Two of these carry a portable fan, so we need 200,000 a year. Datum: the floor, under the cabinet's front face; y runs rearward and z up.

The cabinet's underside is lowest at y 32, at z 28. From there it rises at 1 degree both to its face at y 0 and to its back at y 85. Its floor is 2 mm thick. A slot in it, open at y 32 and 44.4 long, narrows from 21.4 to 20.4 mm. The foot enters there from the front, and the cabinet's front half then closes the slot.

The fan weighs up to 2.6 kg, and one foot may carry all of it for a moment. Its mass centre is estimated at y 50, z 205, and it must not tip forward or back on a 10 degree slope. Keep the foot within 160 mm of length.

On a 10 degree slope the weight's line moves 205 × tan 10° = 36 mm. The sole runs from 20 mm ahead of the face to 120 mm behind it, which leaves 70 mm on either side of the mass centre and a tipping angle near 19 degrees. It is 60 mm wide at the toe and 46 mm at the heel. Behind the cabinet the heel is 14 to 16 mm high.

The load is small, so a hollow PP moulding with 2 mm walls, open below, is enough. On top, a T-shaped rail with a 20 mm neck and a 31 mm flange slides into the cabinet's slot and needs no screws. The flange would normally call for slides in the mould. Two windows through the foot's top let the core reach its underside instead.

CAD program (CadQuery, mm):

```python
"""Foot."""

from math import radians, tan
import cadquery as cq

AXIS_HEIGHT = 202
WALL = 2
DRAFT = 1
PLAY = 0.2
SLOPE = tan(radians(DRAFT))
BOTTOM = -174
SEAM = -32
BACK = -85
FOOT_H = AXIS_HEIGHT + BOTTOM
TOE_W = 60
TOE_H = 14
FOOT_R = 3
INSTEP, ANKLE = (-4, 16), 3  # where the toe ends, and where the top begins
TOE, HEEL, HEEL_W, RAIL_L, NECK_W, RAIL_W = -20, 120, 46, 44, 20, 31


def deck_plane():
    """The foot's top under the rear cabinet, which rises with the cabinet's draft."""
    return cq.Plane(origin=(0, -SEAM, FOOT_H), xDir=(1, 0, 0), normal=(0, -SLOPE, 1))


def rail_plane(height):
    """The middle of the rail, at that height over the deck."""
    return cq.Workplane(deck_plane()).workplane(offset=height).center(0, RAIL_L / 2 + PLAY)


def rail_windows():
    """The drafted openings that run through a foot's top up to its rail's flanges."""
    width = (RAIL_W - NECK_W) / 2 + 2
    return (
        rail_plane(-2 * WALL)
        .rarray(NECK_W + width - 0.6, 1, 2, 1)
        .rect(width, RAIL_L + 2)
        .extrude(3 * WALL + PLAY, taper=3)
    )


rear = -BACK - ANKLE
side = (
    cq.Sketch()
    .polygon([
        (TOE - 1, 0), (HEEL + 1, 0), (HEEL + 1, TOE_H), (-BACK - INSTEP[0], INSTEP[1]),
        (rear, FOOT_H + (rear + SEAM) * SLOPE), (-SEAM, FOOT_H), (ANKLE, FOOT_H), INSTEP,
        (TOE - 1, TOE_H), (TOE - 1, 0),
    ])
    .vertices(cq.selectors.BoxSelector((TOE - 2, TOE_H + 1, -1), (HEEL + 2, 2 * FOOT_H, 1)))
    .fillet(5)
)
plan = (
    cq.Sketch()
    .polygon([
        (-TOE_W / 2, TOE), (TOE_W / 2, TOE), (HEEL_W / 2, HEEL), (-HEEL_W / 2, HEEL),
        (-TOE_W / 2, TOE),
    ])
    .vertices()
    .fillet(FOOT_R + 2)
)

foot = (
    cq.Workplane("YZ")
    .placeSketch(side)
    .extrude(TOE_W, both=True)
    .intersect(cq.Workplane("XY").placeSketch(plan).extrude(FOOT_H + 5, taper=DRAFT))
    .edges(cq.selectors.NearestToPointSelector((0, TOE, TOE_H)))
    .fillet(FOOT_R)
    .faces("<Z")
    .shell(-WALL)
)

# Hollow T-rail
rail = rail_plane(0).rect(RAIL_W, RAIL_L).extrude(2 * WALL + PLAY, taper=2)
hollow = (
    rail_plane(-WALL - 1)
    .rect(NECK_W - 2 * WALL, RAIL_L - 2 * WALL)
    .extrude(2 * WALL + 1 + PLAY, taper=2)
)

result = foot.union(rail).cut(hollow).cut(rail_windows())
```
